- Body of a robot arm's joint: it holds motor and reducer, and passes their load to the next link through a port at its side.
- Datum: where the joint's axis z (positive to the output) meets the port's axis x.
- Reducer and motor flanges, 110 mm, seat at z 22, held by twelve M4 screws on a 102 mm circle; the motor behind is 91 mm across.
- Output seal, 110.5 mm outside, from z 58.5 to 62.5.
- Rear electronics, 98 mm across, reach to z −77; a cap with a 108 × 1.5 mm O-ring and snap barbs closes the end at z −78. The barbs, 109.2 mm across, lie from z −68.8 to −66.
- Port face at x 68: takes a pilot of 71.96 × 4.5 mm, a 30 mm hub 11.5 mm long, and 4 mm dowels at y ±39.5. Its lip, 93 × 2 mm, has a 30 degree flank down to an 87 mm neck, for a clamp 116 mm across.
- Load: 222 N m, in twist or bending, when the brake stops a moving arm. Leads pass from the rear to the port.
- 900 a year.

Two hollow cylinders that meet at a right angle, with room for leads between them, are a natural casting. At 900 a year I choose sand casting with cores in A356; milling from solid would turn most of the block into chips.

The barrel is 116 mm outside with 4 mm walls, the port 114 mm, and a 5 mm blend joins them. A ring 9 mm thick behind z 22 takes the twelve M4 threads, so reducer and motor are clamped on one machined seat. The front skirt ahead of it carries only the seal, and may be 2.75 mm thin. Beside the skirt the port is solid, since its core stops at z 13: two lumps about 20 mm thick stand next to 4 mm walls, and would shrink porous. So I have the housing cast with its port upward, 114 mm across right to the face, and with feeders on that face, one of them over each lump. The cored throat is 68 mm across, which leaves (114 − 68) / 2 = 23 mm of metal between lump and feeder: wider than the lump, so it stays open until the lump is solid. The feeders are thicker still and freeze last. They are sawn off, and lip and neck are turned from the metal that carried them.

Seat, mouth, cap end and port are bored and turned, since a casting can't hold those fits. The cap end gets an O-ring step and a snap groove. A pocket of 33 mm lets the neighbour's hub in. One dowel hole has 0.03 mm of play and clocks the link; the other has 0.1 mm, for the error in pitch.

At 222 N m the port's neck, 87 over 72 mm, sees 222,000 / 34,300 = 6.5 MPa. The 5 mm wall behind it works harder. Bending loads it round the neck with up to 222,000 / (π × 43.5²) = 37 N/mm, 9.5 mm inside the port's cored wall: at worst 6 × 37 × 9.5 / 5² = 84 MPa. The cored wall is only 4 mm thick and must take the same moment at the corner: at worst 6 × 37 × 9.5 / 4² = 132 MPa, and 222,000 / 36,700 = 6 MPa of pull, together 138 MPa. Sand-cast A356 yields at about 165 MPa when hardened to T6, a fifth more than that, but at only about half as much as cast. So the drawing must call for T6.

The part in build123d (millimetres):

```python
"""Large housing."""

import functools
import math
from build123d import *

EDGE, LEAD = 0.3, 0.5  # broken edges and lead-in chamfers
REAM, REAM_END = 0.2, 0.6  # what a reamer takes, and how far it stops short
DOWEL_PLAY = (0.03, 0.1)  # over a pair of dowels: the first hole clocks the piece, the second takes up the error of their pitch
CAST_R = 2  # inside corners of the castings
V_ANGLE = 30  # flanks of the link couplings


class Large:
    """Base, shoulder and elbow. z runs along the axis toward the output, from the port's axis; the port points to +x."""
    name = "Large"
    D, PORT_D, WALL, BLEND = 116, 114, 4, 5
    FRONT, END = 63.5, -82  # housing's mouth, cap's face
    OUT, PORT = 70, 68  # coupling faces of the output and of the port
    CAP_T, CAP_R, CAP_FLOOR = 4, 3.5, 3
    # coupling
    LIP_D, NECK_D, LIP_T, NECK_L, PILOT_D, PILOT_L = 93, 87, 2, 6, 72, 4.5
    DOWEL, DOWEL_L, DOWEL_OUT, DOWEL_R = 4, 10, 4, 39.5
    CLAMP_M, CLAMP_R, CLAMP_SEAT, CLAMP_L, CLAMP_NOTCH = 4, 50.5, 10, 20, 8
    # inside of the housing
    SKIRT_D, SEAT, RING, PORT_WALL, THROAT = 110.5, 22, 13, 5, 68
    # reducer: a size 25 hat unit with its crossed roller bearing
    GEAR_D, GEAR_BACK, GEAR_FLANGE, GEAR_FACE, REGISTER = 110, 27, 49, 61, (88, 3)
    GEAR_PCD, GEAR_N, GEAR_M, GEAR_L = 102, 12, 4, 35
    OUT_D, OUT_PCD, OUT_N, OUT_M, OUT_L, OUT_GRIP = 85, 77, 16, 4, 12, 4.8
    CAM_D, CAM, CAM_T, CAM_HUB, CAM_BORE, CAM_PCD, CAM_M, CAM_L = 61.3, 50.5, 9, 6, 26, 33, 3, 12
    RATED, PEAK = 135, 204
    # output flange
    RECESS, HUB_D, OUT_SEAL, NOSE_SEAL = 4, 30, (100, SKIRT_D, 4), (25, 32, 4)
    # motor
    STATOR_D, STATOR_BORE, STACK, STACK_L, WINDING, RIM, ROTOR_BORE = 85, 63, 15, 23, 5.5, 2.2, 51
    CARRIER_D, PLATE_SEAL, FRONT_BEARING_Z, FLOOR, CARRIER_END = 91, (91, 1.5), 20, -15, -25.5
    FRONT_BEARING, LIP_SEAL, REAR_BEARING, WASHER = (40, 52, 7), (40, 47, 4), (30, 42, 7), (41.6, 35, 0.5, 2)
    SHAFT_BORE, SHAFT_WAIST, UNDER_THREAD, COLLAR_D, TAIL_D, TAIL_FLATS, RING_BORE = 21, 27, 3.5, 54, 28, 26.5, 26
    LEAD_R, LEAD_HOLE, LEAD_D = 37, 6, 2.2
    # brake, encoders, cable tube and drive
    BRAKE_D, BRAKE_L, BRAKE_R, BRAKE_M, BRAKE_SCREW, BRAKE_GRIP = 66, 16, 29.5, 3, 16, 11
    SHIELD_BORE, SHIELD_SCREW, WINDOW_W, SIGNAL_ANGLE = 87, 30, 16, 145
    CODE_D, READER_R, READER_ANGLES = 44, 28, (190, 100)  # of the motor's head and of the output's
    TUBE_D, TUBE_BORE, TUBE_SEAT, TUBE_BEARING = 20, 17, 19.5, (20, 27, 4)
    POST_R, POST_M, POST_AF, POST_STUD = 38.5, 3, 5.5, 6
    BOARD_D, BOARD_BORE, NOTCH_R, NOTCH_W, POWER_D = 98, 22, 44, 24, 5
    # on the board, all toward the cap: rim notches by radius, angle and width; level plugs by the x, y and heading at which the lead enters;
    # upright plugs by their x, y and turn, and the x, y at which their lead comes up through a notch
    LEAD_NOTCHES, MOTOR_PITCH = [(41, 140, 12), (41, 215, 8)], 3.5
    PLUGS = {"motor": (-29, 30, 0), "tube power": (-4, -10.5, 250), "wrist feed": (-10.5, -4, 200), "tube bus": (-10.5, 6, 150), "port power": (41, -7, 215), "port bus": (39, 6, 180)}
    PEGGED = ("wrist feed",)  # Micro-Fit sockets, which snap into the board by a peg
    UPRIGHT = {"motor encoder": (-40.5, -13, 108, -38.5, -24), "output encoder": (-28.5, -20.5, 126, -37.5, -26.5), "brake": (-27, -33.5, 141, -35.5, -28),
               "thermistor": (-40.5, 16.5, 68, -37, 25.5)}


TAB_L = 12
TAB_CATCH = 9.3
HUB_L = 7
UP = (Align.CENTER, Align.CENTER, Align.MIN)
DOWN = (Align.CENTER, Align.CENTER, Align.MAX)


def polar(r, angle, z=0):
    return Vector(r * math.cos(math.radians(angle)), r * math.sin(math.radians(angle)), z)


def circle_of(r, count, start=0):
    return [polar(r, start + 360 * k / count) for k in range(count)]


def corners(points):
    """A lathe outline as (radius, z), from rows of diameter, z and, where given, a chamfer."""
    flat, out = [Vector(p[0] / 2, p[1]) for p in points], []
    for k, (p, here) in enumerate(zip(points, flat)):
        ways = [(flat[(k + step) % len(flat)] - here).normalized() for step in (-1, 1)]
        out += [here + way * p[2] for way in ways] if len(p) > 2 else [here]
    return [(p.X, p.Y) for p in out]


def half_section(points):
    with BuildSketch(Plane.XZ) as section:
        Polygon(*corners(points), align=None)
    return section.sketch


def turned(points):
    with BuildPart() as part:
        revolve(half_section(points), Axis.Z)
    return part.part


def drilled(d, depth):
    """A hole down from the current locations."""
    Cylinder(d / 2, depth, align=DOWN, mode=Mode.SUBTRACT)


def reamed(d, depth, tight=0):
    """A blind dowel hole down from the current locations; its drill goes a little deeper."""
    drilled(d - tight, depth)
    drilled(d - REAM, depth + REAM_END)


def dowel_holes(places, d, depth):
    """The holes that slip over a pair of dowels, one reamed and one drilled, each with a lead-in."""
    with Locations(places[0]):
        reamed(d, depth, -DOWEL_PLAY[0])
    with Locations(places[1]):
        drilled(d + DOWEL_PLAY[1], depth)
    with Locations(places):
        Cone(d / 2, d / 2 + EDGE, EDGE, align=DOWN, mode=Mode.SUBTRACT)


def from_below(z, spots):
    return [Location((p.X, p.Y, z), (180, 0, 0)) for p in spots]


def from_above(z, spots):
    return [Location((p.X, p.Y, z)) for p in spots]


def v_flange(j, z=0, way=-1):
    """Outline of a coupling's lip and neck, from its face at z back along way."""
    root = j.LIP_T + (j.LIP_D - j.NECK_D) / 2 * math.tan(math.radians(V_ANGLE))
    return [(j.LIP_D, z, EDGE), (j.LIP_D, z + way * j.LIP_T), (j.NECK_D, z + way * root), (j.NECK_D, z + way * j.NECK_L)]


def dowel_spots(j):
    return circle_of(j.DOWEL_R, 2, 90)


def dowel_depth(j, pressed):
    """A dowel stands out less than the pilot, which centres the coupling first."""
    return j.DOWEL_L - j.DOWEL_OUT if pressed else j.DOWEL_OUT + 2


def port_frame(j):
    """The port's coupling face, z pointing into the housing."""
    return Location((j.PORT, 0, 0), (0, -90, 0))


def back(j):
    return j.END + j.CAP_T


def cap_bore(j):
    return j.D - 2 * j.WALL + 0.5


def barrel_bores(j):
    """Outlines that are bored in a housing: the mouth with the reducer's seat, and the cap's seat with its O-ring step and snap groove."""
    z, d, step = back(j), cap_bore(j), cap_bore(j) + 2.2
    mouth = [(j.SKIRT_D + 2 * LEAD, j.FRONT), (j.SKIRT_D, j.FRONT - 1), (j.SKIRT_D, j.SEAT), (j.CARRIER_D + 2 * LEAD, j.SEAT), (j.CARRIER_D, j.SEAT - LEAD), (j.CARRIER_D, j.RING - 1)]
    seat = [(step + 2 * EDGE, z), (step, z + EDGE), (step, z + 2), (d + 2 * EDGE, z + 2), (d, z + 2 + EDGE), (d, z + TAB_CATCH), (d + 1, z + TAB_CATCH), (d + 1, z + TAB_L + 0.5), (d, z + TAB_L + 0.5), (d, z + TAB_L + 3)]
    return mouth, seat


def port_outline(j):
    """The port's flange and bore about its own axis; z is the distance from the barrel's axis."""
    shoulder = j.PORT - j.NECK_L
    return [(j.PILOT_D, j.PORT, LEAD), *v_flange(j, j.PORT), (j.PILOT_D, shoulder)]


@functools.cache
def housing_skin(j):
    """The T: barrel and port, blended, and long enough to be trimmed."""
    with BuildPart() as skin:
        with Locations((0, 0, j.END - 20)):
            Cylinder(j.D / 2, j.OUT - j.END + 40, rotation=(0, 0, 180), align=UP)
        with BuildSketch(Plane.YZ):
            Circle(j.PORT_D / 2)
        extrude(amount=j.PORT + 20)
        fillet([e for e in skin.edges() if e.geom_type not in (GeomType.LINE, GeomType.CIRCLE)], j.BLEND)
    return skin.part


def port_pocket(j, d, floor):
    with BuildPart() as pocket:
        with BuildSketch(Plane.YZ.offset(floor)):
            Circle(d / 2)
        extrude(amount=j.PORT - floor)
        fillet(pocket.faces().sort_by(Axis.X)[0].edges(), CAST_R)
    return pocket.part


@functools.cache
def housing_room(j):
    """The cored room behind the reducer's ring. It opens into the port's throat, where the barrel's wall is notched for the next joint's hub.
    Beside the skirt the port stays solid; in the mould it is fed from the port's face"""
    pockets = [port_pocket(j, j.THROAT, j.D / 2 + 1), port_pocket(j, j.HUB_D + 3, j.PORT - j.PILOT_L - HUB_L - 1)]
    with BuildPart() as branch:
        with BuildSketch(Plane.YZ) as section:
            Circle(j.PORT_D / 2 - j.WALL)
            split(bisect_by=Plane.XZ.offset(-j.RING))
            fillet(section.vertices().group_by(Axis.Y)[-1], 2 * CAST_R)
        extrude(amount=j.PORT - j.NECK_L - j.PORT_WALL)
        fillet(branch.faces().sort_by(Axis.X)[-1].edges(), CAST_R)
        with BuildSketch(Plane.YZ):
            Circle(j.THROAT / 2)
            split(bisect_by=Plane.XZ.offset(-j.RING))
        extrude(amount=j.PORT)
        for pocket in pockets:
            add(pocket)
    with BuildPart() as room:
        with Locations((0, 0, j.RING)):
            Cylinder(j.D / 2 - j.WALL, j.RING - j.END + 20, rotation=(0, 0, 180), align=DOWN)
        fillet(room.faces().sort_by(Axis.Z)[-1].edges(), CAST_R)
        add(branch.part)
    return room.part


def gear_spots(j):
    return circle_of(j.GEAR_PCD / 2, j.GEAR_N, 180 / j.GEAR_N)


j = Large

mouth, seat = barrel_bores(j)
shoulder = j.PORT - j.NECK_L
with BuildPart() as case:
    add(housing_skin(j))
    split(bisect_by=Plane.XY.offset(back(j)))
    split(bisect_by=Plane.XY.offset(j.FRONT), keep=Keep.BOTTOM)
    split(bisect_by=Plane.YZ.offset(shoulder), keep=Keep.BOTTOM)
    add(housing_room(j), mode=Mode.SUBTRACT)
    add(turned(port_outline(j)), rotation=(0, 90, 0))
    for bore in (mouth, seat):
        revolve(half_section([(0, bore[0][1]), *bore, (0, bore[-1][1])]), Axis.Z, mode=Mode.SUBTRACT)
    with Locations(from_above(j.SEAT, gear_spots(j))):
        drilled(j.GEAR_M, j.SEAT - j.RING + 2)
    dowel_holes([port_frame(j) * spot for spot in from_below(0, dowel_spots(j))], j.DOWEL, dowel_depth(j, False))

result = case.part
```
